- Holds a 20 kg zinc-plated steel emergency weight in a vehicle's belly and lets it fall when a pin is drawn. Works in seawater to 6,000 m.
- Datum: the top of a titanium mounting plate, on the weight's axis. The plate has a 172 mm hole and four M6 screws at 45° on a 189 mm circle.
- The weight is 168 mm across and its top lies at height 58.65. A 20 mm stem rises from it and takes a 10 mm cross pin at height 100.
- The pin's actuator has an M20x1.5 stud 40 mm long. It seats to port, 52 mm from the axis. The pin's tip reaches 22 mm past the axis and draws back 34 mm.
- A guide tube for a deck safety screw threads in from port, M20x1.5, at height 21.65.
- Worst load: 2 g. 12 a year.

The weight must never stick, so I choose acetal: it neither rusts nor seizes on zinc-plated steel. Nearly every surface is round about one axis, so it is turned from rod, with one flat milled for the actuator.

The lower bell is 206 mm outside and bored 172 mm, which leaves 2 mm round the weight. Its roof is 1 mm above the weight, so the weight cannot hammer far upward. The stem's bore is 23 mm.

Above stands a 116 mm boss that carries the pin on both sides of the stem: directly on the far side, through the actuator's stud on the near one. At 2 g the weight pulls 20 × 19.6 = 392 N. The far side takes half of that over about 8 mm of a 10 mm pin, or 2.5 MPa, which is light for acetal. Drawn back, the pin's tip stops 12 mm from the axis, clear of the stem. The safety guide's thread goes through the 17 mm wall of the bell.

The model, in CadQuery:

```python
"""Weight hanger."""

import cadquery as cq

HALF = 300
THIN = 6.35
KEEL_Z = -250
BELLY_PLATE = (206, 314)
BELLY_HOLE = 172
BELLY_PCD = 189
WEIGHT = (168, 115)
STEM = 20
WEIGHT_PLAY = 1
PIN_HEIGHT = 100
PIN_D = 10
HANGER_BOSS = 116
HANGER_FLAT = 52
RELEASE_STUD = 40
SAFETY_Z = -222
BELLY_Z = KEEL_Z + THIN
M6 = (6, 1)
M20_FINE = (20, 1.5)


top, roof = PIN_HEIGHT + 20, WEIGHT[1] + WEIGHT_PLAY - HALF - BELLY_Z
shoulder = 76
edge = 1
plate_r, boss_r = BELLY_PLATE[0] / 2, HANGER_BOSS / 2
hole_r, stem_r = BELLY_HOLE / 2, (STEM + 3) / 2

# Half the section of the turned piece, with chamfered edges
body = (
    cq.Workplane("XZ")
    .polyline([
        (hole_r + edge, 0),
        (plate_r - edge, 0),
        (plate_r, edge),
        (plate_r, shoulder - edge),
        (plate_r - edge, shoulder),
        (boss_r, shoulder),
        (boss_r, top - edge),
        (boss_r - edge, top),
        (stem_r + edge, top),
        (stem_r, top - edge),
        (stem_r, roof + edge),
        (stem_r + edge, roof),
        (hole_r, roof),
        (hole_r, edge),
    ])
    .close()
    .revolve(360, (0, 0), (0, 1))
)

# Flat on the boss
body = body.cut(
    cq.Workplane("XY")
    .box(HANGER_BOSS, 10, 50, centered=(True, False, False))
    .translate((0, HANGER_FLAT, PIN_HEIGHT - 21))
)

# Tapped holes for the belly plate screws, from below
d, pitch = M6
core = d - pitch
length = 14 + 2 * pitch
depth = length + 2 * pitch
screw_hole = (
    cq.Workplane("XZ")
    .polyline([
        (0, 0),
        (d / 2, 0),
        (d / 2, length),
        (core / 2, length),
        (core / 2, depth),
        (0, depth + 0.18 * core),
    ])
    .close()
    .revolve(360, (0, 0), (0, 1))
    .val()
)
body = body.cut(
    cq.Workplane("XY")
    .polarArray(BELLY_PCD / 2, 45, 360, 4)
    .eachpoint(lambda loc: screw_hole.moved(loc))
)

# Tapped hole for the release, from the flat into the bore
d, pitch = M20_FINE
release = cq.Workplane("XZ", origin=(0, HANGER_FLAT, PIN_HEIGHT))
body = body.cut(release.circle(d / 2).extrude(RELEASE_STUD + 2 * pitch))
body = body.cut(release.circle((d - pitch) / 2).extrude(HANGER_FLAT - 4))

# Pin hole, from the other side of the boss
body = body.cut(
    cq.Workplane("XZ", origin=(0, -HANGER_BOSS / 2, PIN_HEIGHT))
    .circle((PIN_D + 0.3) / 2)
    .extrude(-(HANGER_BOSS / 2 - 6))
)

# Tapped hole for the safety, through the wall
body = body.cut(
    cq.Workplane("XZ", origin=(0, BELLY_PLATE[0] / 2, SAFETY_Z - BELLY_Z))
    .circle(d / 2)
    .extrude((BELLY_PLATE[0] - BELLY_HOLE) / 2 + 1)
)

result = body
```
